Design the end piece of a belt-driven track; one design must serve both ends, 600 a year. Datum: the pulley's axis, x toward the beam.

- Beam: end face at x = 89, 160 wide, 90 high, underside 67 below the axis. M6 threads at y = ±70, 7.5 and 79 above the underside; 5 mm dowels at y = ±42, 8 above it.
- Pulley: 87.5 across its flanges, 57 wide, put in from the side. The 50 mm belt may wander 2 mm either way; its back runs 44 above and below the axis.
- Bearing covers, both sides: body 88, rim 104 × 6, outer faces at y = ±59, four M3 screws on a 95 circle.
- Gearbox, on either side: four M8 screws on a 92 square. With its motor it weighs 10 kg.
- Finger guard 84 × 14 × 2 and belt wiper 100 × 12 × 3, on the front face above the beam: two M3 screws each at y = ±36, the guard's 30.5 and the wiper's 55 above the axis.
- Closing strip, 50 wide and 3 thick, up the back from 46 below the axis and over the top to x = 66: an M3 screw 39 below the axis on the back, and one at x = 56 on top.

The belt pulls toward the beam with up to 2.5 kN. It is threaded after the head is on.

The belt's pull acts 67 mm above the underside, inside the beam's 90 mm high face. It presses the head onto the beam, so four M6 screws through 13 mm ears are enough. A dowel hole and a slot set its place.

I mill it from a 6061 block on all six sides. The 88 mm bore is cut through both sides in one pass, so the two bearings stand in line. Every side hole is repeated on the other side, which lets one head serve either end and take the gearbox on either face.

Inside, a 94 mm round room leaves 3 mm over the belt's back. The mouth toward the beam is 58 × 100 mm, with 10.5 mm corners that a wandering belt still clears. A 36 × 64 mm window at the back lets a fitter guide the belt round the pulley. A 3 mm deep seat round it takes a closing strip flush.

The part in build123d (millimetres):

```python
"""Head."""

import math
from collections import namedtuple
from functools import cache
from build123d import *

TRACK_LENGTH = 1304
BEAM_LENGTH, BEAM_WIDTH, BEAM_HEIGHT = 992, 160, 90
PORT_Y, PORT_Z = 70, (7.5, 79)  # screw ports for the heads
PIN_Y, PIN_Z = 42, 8  # dowels for the heads
HEAD_LENGTH, HEAD_WIDTH, HEAD_HEIGHT, HEAD_ROUND, EAR = (TRACK_LENGTH - BEAM_LENGTH) / 2, 118, 135, 8, 13
PULLEY_X, PULLEY_HEIGHT = 585, 67  # the height is above the beam's underside
HEAD_FRONT = PULLEY_X - BEAM_LENGTH / 2  # from the pulley's axis to the beam
HEAD_BACK = HEAD_LENGTH - HEAD_FRONT
HEAD_CHAMFER, WIPER_SIZE, WIPER_Z = 1.5, (100, 12, 3), 55  # the wiper's height is above the pulley's axis
HEAD_BORE, BELT_ROOM, BELT_WAY = 88, 94, 58
WINDOW = (36, 64)  # for threading the belt
HEAD_STRIP_WIDTH, HEAD_STRIP_THICK, HEAD_STRIP_LOW, HEAD_STRIP_END = 50, 3, -46, 66
COVER_D = 104
COVER_FLANGE = 6
COVER_CIRCLE = 95
GEARBOX_HOLES, HEAD_HOLES = 92, 110  # squares
GUARD_HEIGHT = 14
GUARD_THICK = 2
PIN_SLOT_PLAY, PIN_SLOT_RUN = 0.04, 1.5  # a dowel's slot is this much wider and longer than the dowel
X, Y, Z = Vector(1, 0, 0), Vector(0, 1, 0), Vector(0, 0, 1)
CUT = Mode.SUBTRACT
PITCH = {2.5: 0.45, 3: 0.5, 4: 0.7, 5: 0.8, 6: 1, 8: 1.25, 10: 1.5, 12: 1.75}
CLEAR = {2.5: 2.9, 3: 3.4, 4: 4.5, 5: 5.5, 6: 6.6, 8: 9, 10: 11, 12: 13.5}
COUNTERBORE = {3: 6.5, 4: 8, 5: 9.5, 6: 11, 8: 14.5}
SINK = 0.3  # countersunk heads lie this far under the face
Holes = namedtuple("Holes", "kind size depth places head fine", defaults=(0, None))


def polar(r, angle, z=0):
    return Vector(r * math.cos(math.radians(angle)), r * math.sin(math.radians(angle)), z)


def facing(point, way=Z):
    return Location(Plane(Vector(point), z_dir=way))


def grid(xs, ys, zs, way=Z):
    return [facing((x, y, z), way) for x in xs for y in ys for z in zs]


def pair(spacing, middle=0):
    return (middle - spacing / 2, middle + spacing / 2)


def rounded(u, v, radius):
    return (u, v, radius, True)


def outline(points):
    """A face in XY through corner points, some of them rounded()."""
    marks = []
    for before, corner, after in zip(points[-1:] + points[:-1], points, points[1:] + points[:1]):
        here = Vector(*corner[:2])
        if len(corner) == 2:
            marks.append([here])
            continue
        back, on = (Vector(*before[:2]) - here).normalized(), (Vector(*after[:2]) - here).normalized()
        half = math.radians(back.get_angle(on)) / 2
        size, is_round = corner[2:]
        leg = size / math.tan(half) if is_round else size
        crown = [here + (back + on).normalized() * (size / math.sin(half) - size)] if is_round else []
        marks.append([here + back * leg, *crown, here + on * leg])
    edges = []
    for mark, following in zip(marks, marks[1:] + marks[:1]):
        if len(mark) > 1:
            edges.append(Edge.make_line(*mark) if len(mark) == 2 else Edge.make_three_point_arc(*mark))
        if (mark[-1] - following[0]).length > 1e-6:
            edges.append(Edge.make_line(mark[-1], following[0]))
    return Face(Wire(edges))


def block(xs, ys, zs, mode=Mode.ADD, corner=0, along=Axis.Z):
    """A box between pairs of coordinates, with its edges along one axis rounded."""
    low, high = Vector(min(xs), min(ys), min(zs)), Vector(max(xs), max(ys), max(zs))
    box = Solid.make_box(*(high - low), Plane(low))
    add(box.fillet(corner, box.edges().filter_by(along)) if corner else box, mode=mode)


def rod(d, start, way, length, mode=Mode.ADD):
    add(Solid.make_cylinder(d / 2, length, Plane(Vector(start), z_dir=way)), mode=mode)


def prism(points, plane, length, mode=Mode.ADD):
    extrude(plane * outline(points), length, dir=plane.z_dir, mode=mode)


def hole_profile(holes):
    kind, d, depth = holes[:3]
    point = lambda dia, at: [(dia / 2, -at), (0, -at - 0.3 * dia)]
    if kind == "tapped":
        wall = [(d / 2, 0), (d / 2, -depth), ((d - PITCH[d]) / 2, -depth), *point(d - PITCH[d], depth + 2 * PITCH[d])]
    elif kind in ("reamed", "blind"):
        wall = [(d / 2, 0), *point(d, depth + (kind == "reamed"))]
    elif kind == "counterbored":
        wall = [(COUNTERBORE[d] / 2, 0), (COUNTERBORE[d] / 2, -holes.head), (CLEAR[d] / 2, -holes.head), (CLEAR[d] / 2, -depth), (0, -depth)]
    elif kind == "countersunk":
        mouth = 1.12 * d + SINK
        wall = [(mouth + 1, 1), (CLEAR[d] / 2, CLEAR[d] / 2 - mouth), (CLEAR[d] / 2, -depth), (0, -depth)]
    else:
        r = CLEAR[d] / 2 if kind == "clear" else d / 2
        wall = [(r, 0), (r, -depth), (0, -depth)]
    return [(0, wall[0][1]), *wall]


def slot_corners(pin):
    x, y = (pin + PIN_SLOT_RUN) / 2, (pin + PIN_SLOT_PLAY) / 2
    return [rounded(u, v, y) for u, v in ((-x, -y), (x, -y), (x, y), (-x, y))]


def drill(*patterns):
    for holes in patterns:
        with Locations(*holes.places):
            if holes.kind == "slot":
                add(Solid.extrude(outline(slot_corners(holes.size)), -Z * holes.depth), mode=CUT)
            else:
                add(Solid.revolve(Plane.XZ * outline(hole_profile(holes)), 360, Axis.Z), mode=CUT)


def slotted(pins):
    """Two dowels' holes as slots along the line between them."""
    first, second = pins.places
    return pins._replace(kind="slot", places=[Location(Plane(p.position, x_dir=second.position - first.position, z_dir=Plane(p).z_dir)) for p in pins.places])


def hole_and_slot(pins):
    """The first of two dowels locates the piece; the second only keeps it from turning."""
    return dict(pin=pins._replace(places=pins.places[:1]), pin_slot=slotted(pins)._replace(places=slotted(pins).places[1:]))


HEAD_LOW, HEAD_HIGH = -PULLEY_HEIGHT, HEAD_HEIGHT - PULLEY_HEIGHT
COVER_START = 25


def on_head_side(points, side, inset=0):
    return [facing((x, side * (HEAD_WIDTH / 2 - inset), z), Y * side) for x, z in points]


def square(size):
    return [(u, v) for u in pair(size) for v in pair(size)]


def head_holes():
    both = lambda points, inset=0: on_head_side(points, 1, inset) + on_head_side(points, -1, inset)
    cover = [tuple(polar(COVER_CIRCLE / 2, 180 - COVER_START + 90 * k))[:2] for k in range(4)]
    return dict(
        ears=Holes("clear", 6, EAR, grid([HEAD_FRONT - EAR], pair(2 * PORT_Y), [HEAD_LOW + z for z in PORT_Z], -X)),
        **hole_and_slot(Holes("reamed", 5, 9, grid([HEAD_FRONT], pair(2 * PIN_Y), [HEAD_LOW + PIN_Z], X))),
        gearbox=Holes("tapped", 8, 17, both(square(GEARBOX_HOLES))),
        corners=Holes("tapped", 6, 12, both(square(HEAD_HOLES))),
        locators=Holes("reamed", 4, 6, both([(x, 0) for x in pair(HEAD_HOLES + 2)])),
        guard=Holes("tapped", 3, 8, [GUARD * place * Pos(0, 0, -GUARD_THICK) for place in GUARD_HOLES.places]),
        wiper=Holes("tapped", 3, 8, [WIPER * place * Pos(0, 0, -WIPER_SIZE[2]) for place in WIPER_HOLES.places]),
        covers=Holes("tapped", 3, 8, both(cover, COVER_FLANGE)),
        strip=Holes("tapped", 3, 7, [place * Pos(0, 0, -HEAD_STRIP_THICK) for place in HEAD_STRIP_HOLES.places]))


HEAD_STRIP_HOLES = Holes("countersunk", 3, HEAD_STRIP_THICK, [facing((HEAD_STRIP_END - 10, 0, HEAD_HIGH)), facing((-HEAD_BACK, 0, HEAD_STRIP_LOW + 7), -X)])
GUARD = Location(Plane((HEAD_FRONT, 0, HEAD_LOW + BEAM_HEIGHT + 0.5 + GUARD_HEIGHT / 2), x_dir=Y, z_dir=X))
GUARD_HOLES = Holes("clear", 3, GUARD_THICK, grid(pair(BELT_WAY + 14), [0], [GUARD_THICK]))
WIPER = Location(Plane((HEAD_FRONT, 0, WIPER_Z), x_dir=Y, z_dir=X))
WIPER_HOLES = Holes("clear", 3, WIPER_SIZE[2], grid(pair(BELT_WAY + 14), [0], [WIPER_SIZE[2]]))
STRIP_SEAT, STRIP_OVER = HEAD_STRIP_WIDTH + 0.6, 0.5
BELT_MOUTH, HEAD_CORNER = BELT_ROOM + 6, 10.5  # its corners clear a belt that runs against a flange


@cache
def make_head():
    flank = Plane.XZ.offset(-HEAD_WIDTH / 2)
    side = [(HEAD_FRONT, HEAD_LOW), (HEAD_FRONT, HEAD_HIGH), rounded(-HEAD_BACK, HEAD_HIGH, HEAD_ROUND)]
    with BuildPart() as head:
        prism([(-HEAD_BACK, HEAD_LOW), *side], flank, HEAD_WIDTH)
        chamfer([e for e in head.edges() if abs(e.center().Y) > 1 and e.center().X < HEAD_FRONT - 1 and e.center().Z > HEAD_LOW + 1], HEAD_CHAMFER)
        prism([rounded(-HEAD_BACK, HEAD_LOW, HEAD_ROUND), *side], flank, HEAD_WIDTH, Mode.INTERSECT)
        block((HEAD_FRONT - EAR, HEAD_FRONT), pair(BEAM_WIDTH), (HEAD_LOW, HEAD_LOW + BEAM_HEIGHT))
        # bearing bore, cover seats and the belt's room
        rod(HEAD_BORE, (0, -HEAD_WIDTH / 2, 0), Y, HEAD_WIDTH, CUT)
        for way in (1, -1):
            rod(COVER_D + 0.4, (0, way * (HEAD_WIDTH / 2 - COVER_FLANGE), 0), Y * way, COVER_FLANGE, CUT)
        rod(BELT_ROOM, (0, -BELT_WAY / 2, 0), Y, BELT_WAY, CUT)
        block((0, HEAD_FRONT), pair(BELT_WAY), pair(BELT_MOUTH), CUT, HEAD_CORNER, Axis.X)
        block((-HEAD_BACK, 0), pair(WINDOW[0]), pair(WINDOW[1]), CUT, HEAD_CORNER, Axis.X)
        # seat of the strip that closes the window
        block((-HEAD_BACK - 9, HEAD_STRIP_END + STRIP_OVER), pair(STRIP_SEAT), (HEAD_HIGH - HEAD_STRIP_THICK, HEAD_HIGH), CUT, 3.5)
        block((-HEAD_BACK, HEAD_STRIP_THICK - HEAD_BACK), pair(STRIP_SEAT), (HEAD_STRIP_LOW - STRIP_OVER, HEAD_HIGH + 9), CUT, 3.5, Axis.X)
        block((-HEAD_BACK - 9, HEAD_ROUND + 4 - HEAD_BACK), pair(STRIP_SEAT), (HEAD_HIGH - HEAD_ROUND, HEAD_HIGH), CUT, 3.5)
        drill(*head_holes().values())
    return head.part


result = make_head()
```
